Background: a heated aluminium plate keeps the lid of a culture plate free of fog. It is bolted to an aluminium stand, which in turn stands on the deck that carries the optics. Heat that reaches the deck is wasted and makes the optics drift.

What the part between them has to do:
- Hold back heat between a flange at 50 °C and a stand near 25 °C. The heater gives 20 W; a tenth of that may pass through the part.
- Fit the flange: 76 mm wide, flat from 10 mm below the screws' line to 8 mm above it. Below that it curves away.
- Fit the stand's face, 40 mm wide.
- Let two M4 screws through, 22 mm apart.
- Stay firm under the screws at up to 60 °C, where a cut-out trips.
- 100 a year.

A flat spacer is all it takes; the question is material and thickness. Acetal conducts about 0.3 W/mK and stays firm at 60 °C under two M4 screws. The area is 40 x 18 mm less the holes, about 690 mm². At 3 mm thickness and 25 degrees of difference, 0.3 x 0.00069 x 25 / 0.003 = 1.7 W get through, inside the 2 W allowed.

The outline follows the two faces: as wide as the stand, and 18 mm high, which is all of the flange's flat. It ends where the bend begins, so it is pressed evenly and doesn't rock on the curve.

Two 4.5 mm holes let the screws pass. The two screws bridge the gap and, in steel, can carry up to about 3 W more. I accept that rather than add insulating washers under their heads.

It is cut from sheet by laser, with no further work.

CAD program (build123d, mm):

```python
"""Heat break. Keeps the spreader's heat out of stand and deck; its origin is between the screws."""

from build123d import *

STAND_W = 40
STAND_SCREWS = (-11, 11)
FLANGE_H = 26
FLANGE_HOLE = 18
BREAK_T = 3
BREAK_H = 18
CLEAR = {3: 3.4, 4: 4.5, 5: 5.5, 6: 6.6}

with BuildPart() as pad:
    with BuildSketch():
        with Locations((0, FLANGE_H - FLANGE_HOLE)):
            Rectangle(STAND_W, BREAK_H, align=(Align.CENTER, Align.MAX))
        with Locations([(x, 0) for x in STAND_SCREWS]):
            Circle(CLEAR[4] / 2, mode=Mode.SUBTRACT)
    extrude(amount=BREAK_T)

result = pad.part
```
